The user of a bevel protractor reads lines 0.1 mm wide through a lens fixed over the scale, which should enlarge them 1.5 times. With the pivot axis and the scale's face as datums, the lines to be seen lie about 27.6 mm from the axis and 23° to each side of centre, and the lens is carried by an upright steel tongue, 22.5 mm wide and 0.8 mm thick, centred 16.8 mm from the axis and ending 17.1 mm above the scale; it must keep clear of a 20 mm lock knob on the axis, within the body's 35 mm radius, and below the knob's top at 22.6 mm, so that the knob takes the knocks. It bears only wiping, meets oil and some coolant, and 3,000 a year are wanted from a moulder who limits clear parts to 6 mm thick.

This lens enlarges the 1.5 times asked for. Its two 53 mm radii and 6 mm thickness give a focal length near 55 mm; with its middle about 19 mm above the scale that makes 55 / (55 - 19) = 1.5. A flatter lens on a lower rim, with 65 mm radii and a focal length near 67 mm, would make only 67 / (67 - 17) = 1.3 at about 17 mm above the scale. Each face falls 2.5 mm over the 16 mm half-width, which leaves a 1 mm edge within the moulder's 6 mm; a width of 34 mm would leave only 0.4 mm. The rim lifts the lens's top to 22.3 mm above the scale, 0.3 mm below the knob's.

Acrylic is clear, and moulding forms both curved faces and the mount together. The outline is 32 mm wide, spans the vernier lines, and follows the body's 35 mm radius at the front.

A 1.2 mm rim surrounds the lower face. At the back it thickens to 3.3 mm for a socket 4 mm deep and 1 mm wide, which leaves 0.1 mm for adhesive on each face of the tongue at the mouth. The rim's walls have 1.5° of draft to leave the mould.

The part in FreeCAD (millimetres):

```python
"""Magnifier. The pivot axis is x = y = 0; z = 0 is the rim's lower edge, 13.1 mm above the scale."""

import math

import FreeCAD as App
import Part
from FreeCAD import Vector

BODY_D = 70
LENS_W = 32
LENS_BACK = -15.2
LENS_Y = -25
LENS_H = 9.2    # the top stays 0.3 below the lock knob's
LENS_R, LENS_T = 53, 6    # enlarges 1.5 times at this height
LENS_RIM, LENS_HEEL, DRAFT = 1.2, 3.3, 1.5
CORNER_R = 0.8
BRACKET_W = 22.5
BRACKET_T = 0.8
UPRIGHT_Y, SOCKET_DEPTH, GLUE_LINE = -16.8, 4, 0.1


def outline(radius, width, back, inset, z):
    """A circle cut off at both sides and at the back, with round corners, drawn in by inset."""
    # the centres of the corners stay put when the outline is drawn in
    x = width / 2 - CORNER_R
    y_back = back - CORNER_R
    y_front = -math.sqrt((radius - CORNER_R) ** 2 - x ** 2)
    angle = math.degrees(math.atan2(-y_front, x))
    r = CORNER_R - inset
    up = Vector(0, 0, 1)
    return Part.Wire([
        Part.makeCircle(radius - inset, Vector(0, 0, z), up, 180 + angle, 360 - angle),
        Part.makeCircle(r, Vector(x, y_front, z), up, 360 - angle, 360),
        Part.makeLine(Vector(x + r, y_front, z), Vector(x + r, y_back, z)),
        Part.makeCircle(r, Vector(x, y_back, z), up, 0, 90),
        Part.makeLine(Vector(x, y_back + r, z), Vector(-x, y_back + r, z)),
        Part.makeCircle(r, Vector(-x, y_back, z), up, 90, 180),
        Part.makeLine(Vector(-x - r, y_back, z), Vector(-x - r, y_front, z)),
        Part.makeCircle(r, Vector(-x, y_front, z), up, 180, 180 + angle),
    ])


def drafted_block(radius, width, back, height):
    """The outline raised to height, with drafted sides."""
    inset = height * math.tan(math.radians(DRAFT))
    return Part.makeLoft([outline(radius, width, back, 0, 0),
                          outline(radius, width, back, inset, height)], True, True)


def socket_outline(inset, z):
    x = (BRACKET_W + 4 * GLUE_LINE) / 2 - inset
    y = (BRACKET_T + 2 * GLUE_LINE) / 2 - inset
    return Part.makePolygon([
        Vector(-x, UPRIGHT_Y - y, z),
        Vector(x, UPRIGHT_Y - y, z),
        Vector(x, UPRIGHT_Y + y, z),
        Vector(-x, UPRIGHT_Y + y, z),
        Vector(-x, UPRIGHT_Y - y, z),
    ])


def lens_hollow():
    """The room inside the rim, and the socket for the bracket in the rim's thick heel."""
    hollow = drafted_block(BODY_D / 2 - LENS_RIM, LENS_W - 2 * LENS_RIM, LENS_BACK - LENS_HEEL, LENS_H)
    # the sphere's poles lie along y, so that its seam stays clear of the lens
    hollow = hollow.cut(Part.makeSphere(LENS_R, Vector(0, LENS_Y, LENS_H - LENS_T + LENS_R), Vector(0, 1, 0)))
    dome = [f for f in hollow.Faces if isinstance(f.Surface, Part.Sphere)][0]
    hollow = hollow.makeFillet(0.4, dome.Edges)
    socket = Part.makeLoft([socket_outline(0, 0),
                            socket_outline(SOCKET_DEPTH * math.tan(math.radians(0.5)), SOCKET_DEPTH)],
                           True, True)
    return hollow.fuse(socket)


lens = drafted_block(BODY_D / 2, LENS_W, LENS_BACK, LENS_H + 1)
lens = lens.common(Part.makeSphere(LENS_R, Vector(0, LENS_Y, LENS_H - LENS_R), Vector(0, 1, 0)))
lens = lens.cut(lens_hollow())

result = lens
Part.show(result)
```
